This visible part joins a robot's collar to its head and hides the steel post between them, which carries the head. On the post's axis the collar's surface is the datum; it slopes up toward the back by 14° and is a 2 mm panel on a firm shell that ends about 34 mm behind the axis, with an oval hole that reaches, in plan, 70.2 mm to each side of the axis, 80.2 mm forward and 57.2 mm back. The head has a round opening of 86 mm on the same axis, its edge about 33 mm up in front and 53 mm up behind, and its frame begins 71 mm up. The post is a 25.4 mm square tube with a flange 62 mm across welded on top, and the part goes on after it, from above. It is glued to the collar's panel and carries no load, and 500 are made a year.

The shape has to change from a sloping oval to a round throat without a visible step, so it is a thin shell, moulded in ABS with a 3 mm wall and painted.

The foot is an oval 0.2 mm smaller all round than the collar's hole. It sits in the hole on the shell below and lies flush with the 2 mm panel. At the back, where the shell has ended, only the glue to the panel's edge holds it, which is enough for a part without load. From there the skin flares in on a parabola over 46 mm of height and runs out nearly level with the collar, at about 6° to it in front and 16° behind.

Above that comes a nearly straight throat, with 1° of draft, about 82 mm across at its top. It passes through the head's 86 mm opening and ends 63 mm up, inside the head and short of the frame, so no edge shows.

Inside, the throat is about 76 mm wide. That lets the part drop over the post's 62 mm flange in one piece, without a seam.

The model, in build123d:

```python
"""Neck. Its foot lies flush in the collar, on the shell below.

The post's axis is the z axis and the front faces -y. Heights count from the floor: the collar's surface crosses the axis at z = 1279.2.
"""

import math
from functools import cache
from build123d import *

WALL = 3  # formed and large moulded shells
SEAM = 0.1  # gap between the shell and what lies on it, foot or panel
DRAFT = 1
CHEST_SLOPE = 14
CHEST_GAP = 44
CHEST_WALL = 2
NECK_Y, NECK_Z, NECK_TOP = 112, 1277, 1342
NECK_R, NECK_FLARE = 42, 46  # the throat, and its height over the collar
NECK_FOOT = (70, -80, 57)  # half width, front and back of the oval on which it runs out into the collar
SCREEN_TILT = 25
SCREEN = Pos(0, -168, 1016) * Rot(90 - SCREEN_TILT, 0, 0)
UP = (0, 0, 1)
DOWN = (0, 0, -1)
LEFT = (1, 0, 0)


def prism(face, plane, start, end):
    """The face, laid on the plane, from start to end along its normal."""
    return Solid.extrude((plane.offset(start) * face).faces()[0], plane.z_dir * (end - start))


def slab(x=(-400, 400), y=(-400, 400), z=(-100, 1600)):
    """All that lies between these limits."""
    return Solid.make_box(x[1] - x[0], y[1] - y[0], z[1] - z[0], Plane((x[0], y[0], z[0])))


@cache
def chest(inset=0):
    """All that lies under the chest, which runs up behind the screen and bends over to the neck."""
    up, back = Vector(0, 1).rotate(Axis.Z, -SCREEN_TILT), Vector(1, 0).rotate(Axis.Z, CHEST_SLOPE)
    front = (SCREEN * Pos(0, 0, -CHEST_GAP - inset)).position
    front, top = Vector(front.Y, front.Z), Vector(NECK_Y, NECK_Z - inset / back.X)
    corner = front + up * ((top - front).cross(back).Z / up.cross(back).Z)
    with BuildSketch() as side:
        Polygon(corner - up * 450, (300, 800), corner + back * 320, corner, align=None)
        fillet(side.vertices().sort_by_distance(corner)[0], 40 - inset)
    return prism(side.sketch, Plane.YZ, -300, 300)


COLLAR = Plane((0, 0, NECK_Z + (SEAM + CHEST_WALL) / math.cos(math.radians(CHEST_SLOPE))), x_dir=LEFT, z_dir=Vector(UP).rotate(Axis.X, CHEST_SLOPE))


def neck_section(height, spread, inset=0):
    """An oval that lies parallel to the collar: the throat's circle at spread 0, the foot at 1."""
    half, front, back = (NECK_R + (abs(reach) - NECK_R) * spread - inset for reach in NECK_FOOT)
    with BuildSketch(Plane(COLLAR.origin + Vector(UP) * height, COLLAR.x_dir, COLLAR.z_dir)) as section:
        with Locations((0, (back - front) / 2 / COLLAR.z_dir.Z)):
            Ellipse(half, (back + front) / 2 / COLLAR.z_dir.Z)
    return section.sketch


@cache
def neck_body(inset=0):
    """A throat that flares on a parabola until it lies nearly level with the collar."""
    flare = [(NECK_FLARE * u**2, (1 - u) ** 2, math.atan2(u, 1 - u)) for u in (k / 10 for k in range(1, 11))]
    throat = [(NECK_FLARE + rise, 0, math.pi / 2) for rise in (10, 20, 30, 40)]
    with BuildPart() as part:
        loft([neck_section(h - flare[0][0] - inset * math.cos(slope), spread / flare[0][1], inset * math.sin(slope) + h * math.tan(math.radians(DRAFT))) for h, spread, slope in flare + throat])
    return part.part


with BuildPart() as part:
    add(neck_body())
    extrude(part.faces().filter_by(GeomType.PLANE).sort_by(Axis.Z)[0], 2 * WALL, DOWN)
    add([Pos(0, -NECK_Y) * chest(-SEAM), slab(z=(NECK_TOP, 1600))], mode=Mode.SUBTRACT)
    add(neck_body(WALL), mode=Mode.SUBTRACT)

result = part.part
```
